- Covers the front stretch of a vehicle's side wall, close to the floor, and lies behind a rubber safety edge.
- Datum: x back from the vehicle's front face, z from the floor.
- Wall: flat, from x 11, with M6 threads at z 52 (x 60 and 400), at x 26 (z 80 and 138) and at x 430, z 138.
- The safety edge's rail is screwed through the part at z 52 and ends at x 456.
- An opening in the wall, x 458 to 500 and z 58 to 127, must stay free. The safety edges' leads pass there.
- The next cover starts at x 514; the hood above ends at z 157. The floor clearance is 40 mm.
- Scuffs and mop water; must be replaceable alone.
- 80 a year, for both sides of the vehicle.

This is the piece that gets scraped, so it is a separate flat sheet that comes off with five screws. Two of them sit in the safety edge's rail, under the rubber: the rubber is pulled off first, and the rail then comes off with the sheet. It is 1.9 mm S235, 498 × 115 mm, laser-cut and painted. The wall behind gives it all the stiffness it needs, so it has no folds. One flat blank also serves both sides of the vehicle, turned over.

Two of the 6.6 mm holes share their screws with the safety edge's rail, which clamps the lower part of the sheet. Three more hold the front end and the top.

Around the wall's opening I cut a notch from the lower edge up to z 127, not a closed window. The sheet can then be fitted or removed without unthreading the leads. It leaves a strip 12 mm wide behind the notch, which is the part's weakest spot. Gaps of 2 mm to the hood and the next cover allow for paint and fitting.

CAD program (FreeCAD, mm):

```python
"""Short skirt, drawn flat: x is the brief's x, y is the brief's z (height from the floor), and the thickness grows along z."""

import FreeCAD as App
import Part
from FreeCAD import Vector

SHEET = 1.9
CLEAR = {3: 3.4, 4: 4.5, 5: 5.5, 6: 6.6, 8: 9, 10: 11, 12: 13.5, 16: 17.5}  # ISO 273
GROUND = 40
JACK_X, JACK_Z = (458, 500), 127
SKIRT_Z = 155
BUMPER_Z = 52
SHORT_BUMPER_SCREWS = (60, 400)
SHORT_SKIRT_SCREWS = ((26, 80), (26, 138), (430, 138))
SKIRT_X = (14, 512, 680)


def field(a0, a1, b0, b1, r):
    box = Part.makeBox(a1 - a0, b1 - b0, SHEET, Vector(a0, b0, 0))
    upright = [e for e in box.Edges if e.BoundBox.ZLength > SHEET / 2]
    return box.makeFillet(r, upright)


def holes(d, points):
    return [Part.makeCylinder(d / 2, SHEET, Vector(x, y, 0)) for x, y in points]


skirt = field(*SKIRT_X[:2], GROUND, SKIRT_Z, 2)
skirt = skirt.cut(field(*JACK_X, 0, JACK_Z, 3))
skirt = skirt.cut(holes(CLEAR[6], [(x, BUMPER_Z) for x in SHORT_BUMPER_SCREWS] + list(SHORT_SKIRT_SCREWS)))

result = skirt.removeSplitter()
Part.show(result)
```
